Please design the support behind the avionics hatch of a survey drone. It carries the ledge under the hatch's rear edge, and anchors a turning catch that holds the hatch down.

All sizes are in mm, x to the left from the centre plane, y aft from the nose datum, z up from the floor. The hatch's rear edge runs in side view from (1,108, 326) to (1,134, 400). Skin and hatch are 1.2 thick, with the crown near z 361. The skin's two halves meet at the centre plane. Side ledges end 244 along the sill from (850, 352) toward (1,108, 326). A bulkhead stands at y 1,150.

The catch is a bar 3 thick, lying on the skin. Its M3 shoulder screw, shoulder 4 × 5, stands square to the skin at x 7, y 1,137. The bar must keep 0.05 of play. It reaches 27 ahead of the screw and 14 behind. The hatch lifts its front end with up to 13 N. A sponge seal 5 × 2 lies on the ledge. 150 a year; rain.

The bar works as a lever. With 13 N at its front end and its heel 14 mm behind the screw, the screw pulls with 13 × (27 + 14) / 14 = 38 N. That is small, but the thin skin alone would dimple, and the screw is turned against often.

I sinter the block in nylon, since ledge, patch and boss follow a double curve. The boss is 9.6 mm across and takes a heat-set M3 insert. The insert's top lies 1.95 mm below the outer skin: 5 mm of shoulder less 3 mm of bar and 0.05 mm of play. The screw therefore stops on metal and, at these sizes, can't clamp the bar. But skin, glue line and insert can easily be 0.1 mm off together, twice the play. So the block must be bonded in with screw and bar waxed against the glue, the screw tight in its insert, and its head pressed down on the bar over a 0.05 mm shim: the glue line, 0.15 mm as drawn, then takes up the error. A 4.2 mm bore guides the shoulder.

The ledge is 2.4 mm thick, with a groove 1.25 mm deep for the seal. Behind it a patch 44 mm wide spreads the pull and backs the seam between the skin's halves. It ends at y 1,145, clear of the bulkhead.

The model, in CadQuery:

```python
"""Rear button block."""

import math
import cadquery as cq

WALL = 1.2  # fuselage, hatches, tail cone and booms
BOND = 0.15  # glue line
FUSELAGE = ((6, 9, 223, 241, 232, 2, 2), (40, 34, 208, 279, 231, 2, 2.2), (100, 65, 190, 319, 229, 2.1, 2.3),
            (200, 100, 172, 358, 230, 2.2, 2.4), (320, 123, 166, 385, 235, 2.3, 2.5), (450, 130, 168, 398, 243, 2.3, 2.5),
            (600, 127, 176, 399, 251, 2.3, 2.5), (760, 117, 186, 392, 261, 2.3, 2.5), (920, 99, 199, 381, 273, 2.3, 2.5),
            (1070, 77, 216, 367, 286, 2.2, 2.3), (1220, 58, 236, 353, 295, 2.1, 2.1), (1400, 44, 254, 342, 298, 2, 2),
            (1600, 37, 264, 338, 301, 2, 2), (1765, 34, 268, 336, 302, 2, 2))
DECK_HATCH = ((842, 420), (850, 352), (1108, 326), (1134, 400))  # side view: front edge, sill, rear edge
HATCH_CORNER = 16
LEDGE, SEAL = (-8, 9), (2, 7)  # across a hatch's edge, from outside in: the ledge under it, and its sponge seal
LEDGE_THICK = 2.4
GROOVE = 1.25
LONGERON = (14, 244)  # along the sill; arches carry the ledge on over the crown
BUTTON = 3
BUTTON_X = 7
BUTTON_Y = 1137
SHOULDER = (4, 5)
BUTTON_PLAY = 0.05


def slab(x, y, z):
    """A box between limits."""
    return cq.Workplane(origin=(x[0], y[0], z[0])).box(x[1] - x[0], y[1] - y[0], z[1] - z[0], centered=False)


def distances(points):
    """How far along a line of points each of them lies."""
    run = [0]
    for a, b in zip(points, points[1:]):
        run.append(run[-1] + math.dist(a, b))
    return run


def fair(rows):
    """Natural cubic splines through a table of lines: the knots, and the row at any place between them."""
    knots = distances([r[:2] for r in rows])
    steps, count, bends = [b - a for a, b in zip(knots, knots[1:])], len(rows), []
    for column in zip(*rows):
        lead, rest, m = [0] * count, [0] * count, [0] * count
        for i in range(1, count - 1):
            pivot = 2 * (steps[i - 1] + steps[i]) - steps[i - 1] * lead[i - 1]
            kink = (column[i + 1] - column[i]) / steps[i] - (column[i] - column[i - 1]) / steps[i - 1]
            lead[i], rest[i] = steps[i] / pivot, (6 * kink - steps[i - 1] * rest[i - 1]) / pivot
        for i in range(count - 2, 0, -1):
            m[i] = rest[i] - lead[i] * m[i + 1]
        bends.append(m)

    def row(s):
        i = min(max(sum(k <= s for k in knots) - 1, 0), count - 2)
        b = (s - knots[i]) / steps[i]
        a = 1 - b
        return [a * p + b * q + ((a ** 3 - a) * m[i] + (b ** 3 - b) * m[i + 1]) * steps[i] ** 2 / 6 for p, q, m in zip(rows[i], rows[i + 1], bends)]
    return knots, row


knots, row = fair(FUSELAGE)


def solve(rising, target, low, high):
    for _ in range(26):
        middle = (low + high) / 2
        low, high = (middle, high) if rising(middle) < target else (low, middle)
    return (low + high) / 2


def station(y):
    return solve(lambda s: row(s)[0], y, -8, knots[-1] + 8)


def surface(s, t):
    y, half, belly, crown, widest, above, below = row(s)
    c, u = math.cos(t), math.sin(t)
    n, high = (above, crown - widest) if u > 0 else (below, widest - belly)
    r = (abs(c) ** n + abs(u) ** n) ** (-1 / n)
    return half * r * c, y, widest + high * r * u


def skin_point(y, t, inset=0):
    """The point at y that lies inset under the skin, at angle t above the widest line; and the outward normal."""
    s = station(y)
    for _ in range(4 if inset else 1):
        p = surface(s, t)
        a = [(q - o) / 0.01 for q, o in zip(surface(s + 0.01, t), p)]
        b = [q - o for q, o in zip(surface(s, t + 0.001), surface(s, t - 0.001))]
        n = (a[1] * b[2] - a[2] * b[1], a[2] * b[0] - a[0] * b[2], a[0] * b[1] - a[1] * b[0])
        size = math.hypot(*n)
        n = tuple(v / size for v in n)
        s += (y - p[1] + inset * n[1]) / a[1]
    return (p[0] - inset * n[0], y, p[2] - inset * n[2]), n


def top_at(x, y):
    """As skin_point, but found by its x, on the crown."""
    return skin_point(y, solve(lambda t: -skin_point(y, t)[0][0], -x, 0, math.pi / 2))


def ring_points(y, inset):
    """Forty points at even steps round the section, from its right-hand side."""
    turns = [math.pi * (k / 120 - 0.5) for k in range(121)]
    s = station(y)
    run = distances([surface(s, t) for t in turns])
    half = []
    for k in range(21):
        spot = run[-1] * k / 20
        i = min(sum(r <= spot for r in run), 120) - 1
        turn = turns[i] + math.pi / 120 * (spot - run[i]) / (run[i + 1] - run[i])
        half.append(skin_point(y, turn, inset)[0])
    points = half + [(-x, y, z) for x, _, z in half[-2:0:-1]]
    return points[30:] + points[:30]


def ring(points):
    spline = cq.Edge.makeSpline([cq.Vector(p) for p in points], periodic=True, parameters=list(range(len(points) + 1)))
    return cq.Wire.assembleEdges([spline])


def hull(y0, y1, inset=0):
    """The solid inside the skin, less inset, from y0 to y1."""
    first, last = station(y0), station(y1)
    marks = [first, *(k for k in knots if first + 9 < k < last - 9), last]
    parts = [max(3, math.ceil((b - a) / 60)) for a, b in zip(marks, marks[1:])]
    places = [row(a + (b - a) * k / n)[0] for a, b, n in zip(marks, marks[1:], parts) for k in range(n)]
    rings = [ring(ring_points(y, inset)) for y in (y0, *places[1:], y1)]
    return cq.Workplane(obj=cq.Solid.makeLoft(rings))


LINING = WALL + BOND


def hatch_view(outline, gap):
    """A hatch's side view, less gap all round, carried across the aircraft."""
    return (
        cq.Workplane("YZ", origin=(-400, 0, 0))
        .polyline([*outline, (outline[0][0], 450)])
        .close()
        .offset2D(-gap, "intersection")
        .extrude(800)
        .edges("|X")
        .sort(lambda e: e.Center().z)[:2]  # the sill's corners
        .fillet(HATCH_CORNER - gap)
    )


def edge_band(outline, across):
    """What lies between two lines that run round a hatch's edge."""
    return hatch_view(outline, across[0]).cut(hatch_view(outline, across[1]))


INSERT_Z = BUTTON + BUTTON_PLAY - SHOULDER[1]  # a button's screw stops on its insert
point, normal = top_at(BUTTON_X, BUTTON_Y)
at = cq.Plane(origin=point, normal=normal)
y0 = 1086
y1 = 1152
patch = slab((-22, 22), (BUTTON_Y - 14, BUTTON_Y + 8), (335, 410))

# The ledge under the hatch's rear edge, from one longeron to the other
(sill_y, sill_z), (rear_y, rear_z) = DECK_HATCH[1:3]
above_sill = (
    slab((-200, 200), (LONGERON[1] + BOND, 600), (-20, 200))
    .rotate((0, 0, 0), (1, 0, 0), math.degrees(math.atan2(rear_z - sill_z, rear_y - sill_y)))
    .translate((0, sill_y, sill_z))
)
limit = edge_band(DECK_HATCH, LEDGE).intersect(above_sill).union(patch)
seal_groove = edge_band(DECK_HATCH, (SEAL[0] - 0.2, SEAL[1] + 0.2)).cut(
    hull(y0 - 3, y1 + 3, LINING + GROOVE)
)
block = (
    hull(y0, y1, LINING)
    .cut(hull(y0 - 1, y1 + 1, LINING + LEDGE_THICK))
    .intersect(limit)
    .cut(seal_groove)
)

# A boss under the skin, with the hole for a heat-set insert
insert_d, insert_length = 4, 4
boss = (
    cq.Workplane(at)
    .circle(2.4 * insert_d / 2)
    .extrude(-insert_length - 4)
    .intersect(hull(y0 - 2, y1 + 2, LINING + 0.3))
)
above_skin = cq.Workplane(at).workplane(offset=1)
block = (
    block.union(boss)
    .cut(above_skin.circle(insert_d / 2).extrude(-insert_length - 6))
    .cut(above_skin.circle((SHOULDER[0] + 0.2) / 2).extrude(INSERT_Z - 1))
)

result = block
```
